Where the rope of a pull starter leaves its nylon housing, this piece guides it and gives the handle a seat to come home to. It sits in a neck 23.6 mm across and 7 mm deep along the rope's axis, whose bore must open at 19° or more a side towards the mouth. Behind the neck there is free room of 7 mm radius, 10 mm deep, but on one side the housing's wall leaves only 5.3 mm at the neck's back, and the full 7 mm from 1.5 mm further in. The rope is 3.5 mm braided nylon, often gritty. The handle's round stem, 14.2 mm across and tapered at its end, must rest 4.5 mm below the neck's face. The hand may pull 45° out of line, which presses 400 N across the piece, and it must not come out of the neck. Yearly need: 50,000.

Gritty rope cuts plastic and cracks plating, so the guide is bare stainless steel 304, drawn from 0.5 mm sheet, annealed and tumbled bright.

From the mouth inward it has a rim 21.6 mm across, which rests on the neck, and a flare of 2.75 mm radius, which takes only the last 4° of the rope's bend when the pull is 45° askew. Next comes a cup 5 mm deep from the rim's outer face, whose floor stops the handle 4.5 mm below the neck's face. Its walls slope at 19°, as the neck's bore asks, and that also centres the stem. Below the cup a throat 7.3 mm wide passes the rope freely.

The tail is rolled outward and back behind the neck, so the bushing grips the plastic from both sides without glue. The roll stays within 5.15 mm of the axis, and so fits even the side where the housing's wall leaves 5.3 mm. A rounder one, 1.05 mm in radius, would reach 5.8 mm, run 0.5 mm into the plastic there and stretch the tail's edge by about 40%. The small roll still stretches it by about 25%, and bends the sheet round an inner radius of half its thickness. Steel hardened by drawing may split at that, so the piece is annealed under protective gas before it is tumbled. The small roll has its price: it is also the edge the rope runs over, and its radius is only 0.75 mm. A 45° pull bends the rope by a further 22° over the throat's upper edge, 1.55 mm in radius, so rope wear at both needs a test, and so does the wear of the steel, which annealing leaves softer against grit.

The part in CadQuery (millimetres):

```python
"""Rope bushing. A drawn and annealed eyelet. Its inner end is rolled over behind the neck
once it is in place: it goes in with a straight tail, and is shown here as fitted.
z = 0 is the rim's outer face, and z runs out along the rope."""

from math import copysign, cos, radians, sin
import cadquery as cq

NECK_RISE = 17
NECK_DEPTH = 7.5  # from the rim's outer face to the neck's back; the neck itself is shorter by BUSH_T
BUSH_T, BUSH_RIM_R, BUSH_LIP, FLARE_R = 0.5, 10.8, 0.3, 2.5
CUP_DEPTH, CUP_FLOOR, BUSH_BEND, ROLL_R = 5, 0.5, 1.3, 0.5  # the roll clears the housing's wall, on one side only 5.3 from the axis
CUP_SLOPE = NECK_RISE + 2  # lets the neck's slide draw out level
ROLLED_END = [(180 + CUP_SLOPE, ROLL_R)]


def polar(r, angle):
    return cq.Vector(r * cos(radians(angle)), r * sin(radians(angle)))


def path(start, heading, steps):
    """A flat run of straights (a length) and bends (degrees to the left, radius; radius 0 is a sharp corner)."""
    at = cq.Vector(*start)
    line = cq.Workplane("XZ").moveTo(at.x, at.y)
    for step in steps:
        if isinstance(step, tuple):
            angle, radius = step
            if radius > 0:
                side = copysign(90, angle)
                center = at + polar(radius, heading + side)
                middle = center + polar(radius, heading - side + angle / 2)
                at = center + polar(radius, heading - side + angle)
                line = line.threePointArc((middle.x, middle.y), (at.x, at.y))
            heading += angle
        else:
            at = at + polar(step, heading)
            line = line.lineTo(at.x, at.y)
    return line


def bushing_line(*end):
    """The steps along the middle of the bushing's wall: lip, flare, cup, floor, throat, and these further steps."""
    bend, sink, rise = 90 - CUP_SLOPE, cos(radians(CUP_SLOPE)), sin(radians(CUP_SLOPE))
    cup = (CUP_DEPTH - (FLARE_R + BUSH_BEND) * (1 - rise)) / sink
    throat = (NECK_DEPTH - CUP_DEPTH - BUSH_T / 2 - BUSH_BEND * (1 - rise) - ROLL_R * rise) / sink
    return [BUSH_LIP, (bend, FLARE_R), cup, (-bend, BUSH_BEND), CUP_FLOOR, (bend, BUSH_BEND), throat, *end]


def wall_side(steps, out):
    """The same steps, moved out to the right of their line (to the left if out is negative)."""
    return [(s[0], s[1] + out * copysign(1, s[0])) if isinstance(s, tuple) else s for s in steps]


end = ROLLED_END

# Down the right side of the wall, across its end, and back up the left side
steps = bushing_line(*end)
there = wall_side(steps, BUSH_T / 2)
back = [(-s[0], s[1]) if isinstance(s, tuple) else s for s in reversed(wall_side(steps, -BUSH_T / 2))]

bushing = (
    path((BUSH_RIM_R, 0), 180, [*there, (90, 0), BUSH_T, (90, 0), *back])
    .close()
    .revolve(360, (0, 0), (0, 1))
)

result = bushing
```
